This part turns with a robot joint's output and carries the next link. Datum: the output bearing's face; lengths run toward the link.

- Bearing: bore 60 mm; its inner ring is clamped between this part and a hub behind it, whose face lies at −3.15. Hub: nine M4 threads and a 4 mm dowel on a 48 mm circle.
- Fixed retainer from 0 to 4, with a shaft seal that runs on 70 mm.
- Housing: skirt 102 mm inside, ending at 6. A pressed-on PTFE ring fills the gap.
- Link: shoulder at 18; spigot 93.9 mm across, 9 long, with 1 mm for a gasket; ten radial M4 threads 5.0 mm from the shoulder; a 3 mm radial dowel at 3 mm.
- Cable bush: 18 mm hole. Cable clip: M2.5 thread at radius 31.3.
- Torque up to 157 N·m; tilting moment up to 85 N·m, turning round the part, and rarely 160 N·m.
- 4,500 a year.

Every face is round and must run true to the bearing, so the part is turned from 6061 and then drilled.

The neighbours leave little depth. The socket's floor must lie at 8 and the retainer ends at 4. With 0.5 mm of running gap, the web between is 3.5 mm thick. The moment bends it to and fro as the joint turns, so its roots are rounded: R1.5 at the seal's land, R1 at the socket's wall. At 85 N·m the stress is estimated at 76 MPa, near the endurance of anodised 6061, and still to be tested. The rare 160 N·m would give 76 × 160 / 85 = 143 MPa, well below yield.

A 3 mm pilot, 59.96 mm across, centres in the bearing. It ends 0.15 mm before the hub, so the screws clamp the ring and not the two parts.

The socket's wall is 4.5 mm thick. Its countersinks sit 5.1 mm from the rim, which draws the link's shoulder home, and a 3.03 mm slot takes the dowel. A step 99 mm across carries the PTFE ring.

The model, in build123d:

```python
"""Large output flange. The output bearing's face, the brief's datum, lies at z = -52; the link lies toward -z, its shoulder at z = -70."""

import math
from dataclasses import dataclass
from build123d import *

PITCH = {2: 0.4, 2.5: 0.45, 3: 0.5, 4: 0.7, 5: 0.8, 6: 1, 10: 1}
CLEAR = {2: 2.4, 2.5: 2.9, 3: 3.4, 4: 4.5, 5: 5.5, 6: 6.6}
LEAD_IN = 0.5  # chamfer on bores, pilots and spigots
PLAY = 0.02
SPIGOT_GAP = 1
RING_GAP = 1
LIP = 6  # the housing's skirt before the output bearing
RETAINER = 4
FLOOR = 4  # of the output flange
WEB_FILLETS = (1.5, 1)  # where the large output flange's web meets the seal's land and the socket's wall
HUB_PILOT = 3
NIP = 0.15  # the motor's case and each ring of the output bearing stand so far proud of their seats, so that the screws clamp them
RELIEF, LIP_SEAL = 0.5, 3  # room behind the flexspline, and width of the two seals on the rotor shaft
GEAR_WALL = 6.5
SNAP_RING, SNAP_GROOVE = (0.65, 1.7, 5), (0.7, 0.5)  # before the front bearing: the ring's thickness, width and gap, its groove's width and depth
MAGNET_OVER, LID = 0.5, 1.1  # the magnets beyond the stack, and the motor plate over the rear bearing
WAVE = 0.6
PRELOAD_SHEET = 0.3
ARMATURE = 1.5
BRAKE_STROKE = 0.15
BRAKE_DISC = 1.5
DISC_PLAY = 0.05
BRAKE_COVER = 1
BOARD_POST = 21
READER = (9.5, 20, 2.4)
READER_GAP = 0.5
RING_TRACK = 1.2
CLIP_REACH = 5.2
CLIP_AT = 270
PLATE_SCREWS_AT = (60, 180, 300)
CLOCK_SLOT = (3.03, 5)


@dataclass(frozen=True)
class Size:
    """One size of joint."""
    name: str
    r: float  # barrel
    end: float  # port axis to the output end
    top: float  # port axis to the cap's top
    seam: float
    cap_wall: float
    cap_edge: float
    cap_disc: float
    port: float  # joint axis to the port's shoulder
    port_r: float
    ring: float  # housing's end to the next shoulder
    ring_r: float
    ring_screw: float
    ring_count: int
    ring_at: float  # shoulder to the row of screws
    spigot_r: float
    spigot: float
    port_bore_r: float
    bore_r: float  # behind the motor
    roller: tuple  # crossed roller bearing: bore, outside, width, rollers' circle, roller
    seal: tuple  # output's shaft seal: bore, outside
    retainer_r: float
    retainer_count: int
    gear: tuple  # strain wave set: outside, width, pitch circle, length, boss, boss bore, boss height
    screw: float
    spline_r: float
    spline_count: int
    flex_r: float
    flex_count: int
    flex_screw: float
    flange_r: float
    flange_count: int
    wall_back: float
    bearing: tuple  # rotor bearing: bore, outside, width, inner ring's outside
    motor: tuple  # outside, stack, end winding, air gap's diameter, rotor bore, bare rim
    case_r: float  # the motor's case
    room_r: float  # the housing round it
    neck_r: float  # behind the circular spline: the wave generator passes it
    ribs: tuple
    shaft: tuple  # front end, bore
    clip: tuple  # circlip: thickness, groove, lug, width, hole
    input_seal: int  # its bore; its outside is the rotor bearing's
    brake: tuple  # outside, height, pilot, bolt circle, screw, screw's length
    tube: tuple  # cable tube: outside, bore
    tube_bearing: tuple  # as the rotor bearing
    power: tuple  # the harness in the tube: its plug, its two wires' diameter
    coil: tuple  # its twist loop: inner and outer radius, and the radius of its clip
    guard_r: float  # the board's hole
    post_r: float
    encoder_r: float
    board_r: float
    cap_screw_r: float
    run_r: float  # where the wires pass the board
    ratio: int
    torque: tuple  # rated and peak, N m

    @property
    def lip_r(self): return self.r - 2
    @property
    def step_r(self): return self.r - 3.5
    @property
    def socket(self): return self.spigot + SPIGOT_GAP
    @property
    def rim_z(self): return -self.end - self.ring
    @property
    def roller_z(self): return -self.end + LIP
    @property
    def hub_z(self): return self.roller_z + HUB_PILOT + NIP
    @property
    def cup_z(self): return self.roller_z + self.roller[2] + 2.5
    @property
    def spline_z(self): return self.cup_z + self.gear[3]
    @property
    def case_z(self): return self.spline_z + GEAR_WALL
    @property
    def snap_z(self): return self.spline_z + RELIEF + LIP_SEAL
    @property
    def bearing_z(self): return self.snap_z + SNAP_RING[0]
    @property
    def boss_z(self): return self.snap_z + SNAP_GROOVE[0] + self.bearing[2] + 1
    @property
    def stack_z(self): return self.wall_back + 1 + self.motor[2]
    @property
    def shelf_z(self): return self.stack_z + self.motor[1] + self.motor[2] + 1
    @property
    def rear_bearing_z(self): return self.stack_z + self.motor[1] + MAGNET_OVER + 1
    @property
    def plate_z(self): return self.rear_bearing_z + self.bearing[2] + PRELOAD_SHEET + WAVE + LID
    @property
    def disc_z(self): return self.plate_z + self.brake[1] - BRAKE_COVER - DISC_PLAY - BRAKE_DISC
    @property
    def armature_z(self): return self.disc_z - BRAKE_STROKE - ARMATURE
    @property
    def ring_z(self): return self.plate_z + self.brake[1] + 0.5
    @property
    def deck_z(self): return self.ring_z + RING_TRACK + READER_GAP
    @property
    def rings_top(self): return self.deck_z + 2 * READER[2] + READER_GAP + RING_TRACK
    @property
    def board_z(self): return self.plate_z + BOARD_POST
    @property
    def rim_run_r(self): return (self.board_r + self.bore_r) / 2
    @property
    def plug_r(self): return self.run_r - 7


LARGE = Size("Large", r=53, end=58, top=66, seam=45, cap_wall=2.5, cap_edge=8, cap_disc=32, port=54, port_r=51, ring=12, ring_r=51.5, ring_screw=4, ring_count=10, ring_at=5.1,
             spigot_r=47, spigot=9, port_bore_r=40, bore_r=50, roller=(60, 90, 13, 74.2, 4.9), seal=(70, 78), retainer_r=48.1, retainer_count=12,
             gear=(85, 10, 63.5, 31.8, 40, 20, 3.5), screw=4, spline_r=37.5, spline_count=16, flex_r=15, flex_count=8, flex_screw=6, flange_r=24, flange_count=10,
             wall_back=3.5, bearing=(25, 37, 7, 28.8), motor=(70, 14, 5, 51, 40, 2), case_r=37.5, room_r=40, neck_r=33, ribs=(*PLATE_SCREWS_AT, 120, 240), shaft=(20, 17), clip=(1.2, 19, 4, 2.6, 2),
             input_seal=28, brake=(60, 10.5, 33, 54, 2.5, 10), tube=(15.875, 13), tube_bearing=(15, 21, 4, 16.8), power=("Harness", 2.2), coil=(15, 34, 36.5), guard_r=7,
             post_r=45.5, encoder_r=20, board_r=45, cap_screw_r=39, run_r=45, ratio=120, torque=(85, 157))


def half_section(points, rounds=None):
    """A closed half section (r, z), to revolve about z; rounds gives the radius at some of its corners."""
    with BuildSketch(Plane.XZ) as half:
        with BuildLine():
            Polyline(*points, close=True)
        make_face()
        for corner, radius in (rounds or {}).items():
            fillet(half.vertices().sort_by_distance((*corner, 0))[0], radius)
    return half.sketch


def polar(r, angle, z=0):
    return Rot(0, 0, angle) * Pos(r, 0, z)


def circle_of(r, angles, z, down=False, start=0):
    """Places on a bolt circle; a number stands for so many even steps."""
    angles = [start + k * 360 / angles for k in range(angles)] if isinstance(angles, int) else angles
    return [polar(r, a, z) * Rot(180 * down, 0, 0) for a in angles]


def row_of(j, r, z):
    """The row of radial screws that joins two modules."""
    return [polar(r, (k + 0.5) * 360 / j.ring_count, z) * Rot(0, 90, 0) for k in range(j.ring_count)]


@dataclass
class Holes:
    """A group of like holes; each place's z axis points out of the face."""
    name: str
    kind: str  # drill, ream or tap
    d: float
    depth: float
    places: list
    through: bool = True
    sink: float = 0  # countersink's diameter
    counterbore: tuple = ()

    @property
    def drill(self):
        return round({"drill": self.d, "ream": self.d - (0.2 if self.d < 13 else 0.5), "tap": self.d - PITCH.get(self.d, 0)}[self.kind], 2)

    @property
    def drill_depth(self):
        return self.depth + (0 if self.through else {"drill": 0, "ream": 1, "tap": 2.5 * PITCH.get(self.d, 0)}[self.kind])

    def cutter(self):
        r, core = self.d / 2, self.drill / 2
        mouth = [(self.sink / 2 + 0.2, 0.2), (r, r - self.sink / 2)] if self.sink else [(r, 0)]
        if self.counterbore:
            mouth = [(self.counterbore[0] / 2, 0), (self.counterbore[0] / 2, -self.counterbore[1]), (r, -self.counterbore[1])]
        tip = [(0, -self.depth)] if self.through else [(core, -self.depth), (core, -self.drill_depth)] * (self.kind != "drill") + [(0, -self.drill_depth - 0.6 * core)]
        with BuildPart() as hole:
            revolve(half_section([(0, mouth[0][1]), *mouth, (r, -self.depth), *tip]), Axis.Z)
        return hole.part


def drilled(groups):
    return [place * cutter for holes in groups for cutter in [holes.cutter()] for place in holes.places]


def screw_sink(j):
    return 2.24 * j.ring_screw + 0.4


def socket_holes(j, r, z):
    return Holes("joint screws", "drill", CLEAR[j.ring_screw], r - j.spigot_r + 1, row_of(j, r, z), sink=screw_sink(j))


def clock_slot(j, mouth, round_end=False):
    """Through a socket's wall, for the spigot's dowel; mouth's z axis points into the socket."""
    wide, deep = CLOCK_SLOT
    with BuildPart() as slot:
        with BuildSketch(Plane.YZ.offset(j.spigot_r - 1)):
            SlotOverall(2 * deep, wide, rotation=90) if round_end else Rectangle(wide, 2 * deep)
        extrude(amount=j.r - j.spigot_r + 1)
    return mouth * slot.part


def socket_section(j, mouth, way):
    """From the socket's floor out to its mouth."""
    return [(j.spigot_r, mouth + way * j.socket), (j.spigot_r, mouth + way * LEAD_IN), (j.spigot_r + LEAD_IN, mouth)]


def flange_angles(j):
    """One place of the flange's bolt circle takes the dowel that clocks it."""
    angles = [(k + 0.5) * 360 / j.flange_count for k in range(j.flange_count)]
    return angles[:1], angles[1:]


def flange_seat(j):
    return j.roller_z - FLOOR


def flange_floor(j):
    return j.rim_z + j.socket


def flange_back(j):
    return j.roller_z - RETAINER - 0.5


def clip_screw(j):
    return polar(j.coil[2] - CLIP_REACH, CLIP_AT, flange_floor(j)) * Rot(180, 0, 0)


def grommet_r(j):
    return math.ceil(j.tube[0] / 2 + 0.8)


def output_flange_section(j):
    back, floor, boss, pilot = flange_back(j), flange_floor(j), j.seal[0] / 2, j.roller[0] / 2 - PLAY
    bore, recess, tip, shoulder = grommet_r(j), j.flange_r + j.screw + 0.5, j.roller_z + HUB_PILOT, -j.end - RING_GAP
    return [(bore, flange_seat(j) + LEAD_IN), (bore + LEAD_IN, flange_seat(j)), (recess, flange_seat(j)), (recess, floor), *socket_section(j, j.rim_z, 1), (j.ring_r - 0.3, j.rim_z), (j.ring_r, j.rim_z + 0.3),
            (j.ring_r, shoulder), (j.step_r, shoulder), (j.step_r, back - 0.3), (j.step_r - 0.3, back), (boss, back),
            (boss, j.roller_z - LEAD_IN), (boss - LEAD_IN, j.roller_z), (pilot, j.roller_z), (pilot, tip - LEAD_IN), (pilot - LEAD_IN, tip), (bore, tip)]


def output_flange_fillets(j):
    """The arm's weight bends the large flange's web to and fro as the joint turns."""
    roots = [(j.seal[0] / 2, flange_back(j)), (j.spigot_r, flange_floor(j))]
    return dict(zip(roots, WEB_FILLETS)) if j is LARGE else {}


def output_flange_holes(j):
    dowel, screws = flange_angles(j)
    return [Holes("hub screws", "drill", CLEAR[j.screw], FLOOR + HUB_PILOT, circle_of(j.flange_r, screws, flange_seat(j), down=True)),
            Holes("dowel", "ream", j.screw, FLOOR + HUB_PILOT, circle_of(j.flange_r, dowel, flange_seat(j), down=True)),
            Holes("clip's screw", "tap", 2.5, 4.6, [clip_screw(j)], through=False), socket_holes(j, j.ring_r, j.rim_z + j.ring_at)]


j = LARGE
points = output_flange_section(j)
holes = output_flange_holes(j)
slots = [clock_slot(j, Pos(0, 0, j.rim_z))]
rounds = output_flange_fillets(j)

with BuildPart() as piece:
    revolve(half_section(points, rounds), Axis.Z)
    if holes:
        add([*drilled(holes), *slots], mode=Mode.SUBTRACT)

result = piece.part
```
